- Ties the two sides of a mobile robot's load deck to its middle rib, where large openings interrupt the ribs.
- It runs across the deck's underside, which is flat there and 560 mm wide.
- M5 threads for it lie in the deck above at the middle and 270 mm to either side, behind a 7.94 mm plate.
- Two of the three cross openings that lie between 5 and 262 mm from the middle; the third follows a rib.
- Room below: 21 mm, down to the screw heads of a cover.
- The deck carries a module of up to 300 kg on four supports. These bars share its bending and are not the main load path.
- The ends are at the robot's flanks, where hands may touch them.
- 900 a year, three per robot.

Three hundred robots need 900 of these, all straight, so the shape should be one that can be bought. Flat 6061-T6 bar of 16 × 10 mm with 3 mm rounded edges only has to be sawn to 560 mm, chamfered at the ends, drilled and powder-coated. The rounded edges also suit a place where hands reach, but they only run lengthwise. Sawing leaves the rims of the two ends sharp, and hands can touch them at the flanks, so they get a 0.5 mm chamfer all round before the bar is coated.

Three 5.5 mm holes match the threads at the middle and near both ends. An M5 × 25 screw passes 10 mm of bar and 7.94 mm of plate, and enters the deck by 7 mm.

The bar takes less than half of the 21 mm below the deck, so the cover's screws stay clear by more than 10 mm.

With only three screws, bar and deck can slide a little on each other between them. How much stiffness the bar adds is therefore left to a load test. Each end also has a hole 2.5 mm wide and 4 mm deep.

The part in CadQuery (millimetres):

```python
"""Deck bar."""

import cadquery as cq

CLEAR = {3: 3.4, 4: 4.5, 5: 5.5, 6: 6.6, 8: 9}
WIDTH = 560
BAR_W = 16
BAR_H = 10
BAR_R = 3
BAR_END_CHAMFER = 0.5
BAR_SCREW_X, BAR_END_HOLE = (-270, 0, 270), (2.5, 4)

bar = (
    cq.Workplane("XY")
    .box(WIDTH, BAR_W, BAR_H, centered=(True, True, False))
    .edges("|X")
    .fillet(BAR_R)
    .faces("<X or >X")
    .edges()
    .chamfer(BAR_END_CHAMFER)  # hands may touch the sawn ends
    .faces(">Z")
    .workplane(origin=(0, 0, BAR_H))
    .pushPoints([(x, 0) for x in BAR_SCREW_X])
    .hole(CLEAR[5])
    .faces(">X")
    .workplane(origin=(WIDTH / 2, 0, BAR_H / 2))
    .hole(*BAR_END_HOLE)
    .faces("<X")
    .workplane(origin=(-WIDTH / 2, 0, BAR_H / 2))
    .hole(*BAR_END_HOLE)
)

result = bar
```
